A pressure-sensitive rubber strip, 13 mm high and 9 mm deep, stops a driverless vehicle on touch, and this part gives it a continuous bed round one end of the vehicle. It lies on a 2 mm steel skirt 712 mm wide, whose front is 528 mm from mid-length and whose corners are cut by 54 × 54 mm; 37 mm above the floor the skirt has 4.5 mm holes at ±100 and ±280 mm from the centreline, an 8 mm hole 17 mm to one side for the strip's 6 mm lead, and M4 threads behind both flanks 140 mm from mid-length. The strip is centred at that height and ends 148 mm from mid-length, the room runs from 20 to 52 mm above the floor, the wheels can push with 600 N, and 400 are needed a year.

The strip needs a smooth bed with no screw heads under it. Four M4 clinch studs, flush in front, go through the skirt's front holes to nuts behind. One screw in each flank sits 8 mm beyond the strip's end, where its head stays accessible.

The rail is one 2 mm DC01 strip, laser cut, folded 45° four times and powder coated. It lies flat on the skirt, which backs it against the 600 N push, so it needs no flanges.

At 25 mm high, from 24 to 49 mm above the floor, it leaves at least 5.5 mm above and below the rubber. An 8 mm hole passes the lead. The ends are cut at a slant, and the lower edge has two small notches.

The part in build123d (millimetres):

```python
"""Bumper rail."""

from collections import namedtuple
from math import radians, tan
from build123d import *

HALF_W, HALF_L, CORNER = 356, 528, 54
SKIRT_T = 2
RAIL_Z, RAIL_H, RAIL_END, RAIL_SLANT = 24, 25, 120, 16  # orange bumper rail
RAIL_STUD_XS = (-280, -100, 100, 280)
EDGE_Z = 37
EDGE_LEAD_X = -17
LUG_YS = (140, 310)
PITCH = {3: 0.5, 4: 0.7, 5: 0.8, 6: 1, 8: 1.25, 10: 1.5}
UP = (0, 0, 1)
Bore = namedtuple("Bore", "at along d depth kind sink pitch", defaults=("drill", 0, 0))  # kind: drill, ream, tap (blind) or nut (tapped through)


def drill(holes):
    """Cuts the holes in the part being built: threads at their major diameter, blind and reamed holes with the drill's run-out."""
    cutters = []
    for h in holes:
        r, pitch = h.d / 2, h.pitch or PITCH.get(h.d)
        side = [(h.sink / 2, -0.3), (h.sink / 2, 0), (r, h.sink / 2 - r)] if h.sink else [(r, 0)]
        side.append((r, h.depth))
        if h.kind in ("tap", "ream"):
            under, run_out = (pitch / 2, 2 * pitch) if h.kind == "tap" else (0.1, 1)
            side += [(r - under, h.depth), (r - under, h.depth + run_out)]
        tip = side[-1][1] + (side[-1][0] / tan(radians(70)) if h.kind == "ream" else 0)
        outline = Wire.make_polygon([(x, 0, z) for x, z in [(0, side[0][1]), *side, (0, tip)]])
        cutters.append(Plane(h.at, z_dir=h.along).location * Solid.revolve(Face(outline), 360, Axis.Z))
    add(cutters, mode=Mode.SUBTRACT)


def beside(line, distance):
    """The polyline that runs this far to the left of another."""
    normals = [(Vector(b) - Vector(a)).normalized().rotate(Axis.Z, 90) for a, b in zip(line, line[1:])]
    return [tuple(Vector(p) + (m + n) * distance / (1 + m.dot(n)))[:2] for p, m, n in zip(line, normals[:1] + normals, normals + normals[-1:])]


def bent(line, t, radius, plane):
    """Section of a bent sheet that lies to the left of the polyline, with this inner radius."""
    other = beside(line, t)
    with BuildSketch(plane) as section:
        Polygon(*line, *other[::-1], align=None)
        for k in range(1, len(line) - 1):
            left = (Vector(line[k]) - Vector(line[k - 1])).cross(Vector(line[k + 1]) - Vector(line[k])).Z > 0
            for corner, outside in ((line[k], left), (other[k], not left)):
                fillet(section.vertices().sort_by_distance((*corner, 0))[0], radius + t * outside)
    return section.sketch


def end_line(start_y, out=0):
    """The vehicle's plan round its front end."""
    left = [(-HALF_W, -start_y), (-HALF_W, CORNER - HALF_L), (CORNER - HALF_W, -HALF_L)]
    return beside(left + [(-x, y) for x, y in left[::-1]], -out)


def rail_stud_holes():
    return [Bore((x, -HALF_L - SKIRT_T, EDGE_Z), (0, 1, 0), 4, SKIRT_T) for x in RAIL_STUD_XS]


with BuildPart() as rail:
    extrude(bent(end_line(RAIL_END, SKIRT_T), SKIRT_T, SKIRT_T, Plane.XY.offset(RAIL_Z)), RAIL_H, dir=UP)
    with BuildSketch(Plane.YZ):
        Polygon((-RAIL_END, RAIL_Z + 1), (-RAIL_END, RAIL_Z + RAIL_H), (-RAIL_END - RAIL_SLANT, RAIL_Z + RAIL_H), align=None)
        with Locations((-LUG_YS[0], EDGE_Z)):
            Circle(2.5)
    extrude(amount=HALF_W + 5, both=True, mode=Mode.SUBTRACT)
    with BuildSketch(Plane.XZ):
        with Locations((EDGE_LEAD_X, EDGE_Z), (-26, RAIL_Z - 1), (26, RAIL_Z - 1)):
            Circle(4)
    extrude(amount=HALF_L + 5, mode=Mode.SUBTRACT)
    drill(rail_stud_holes())

result = rail.part
```
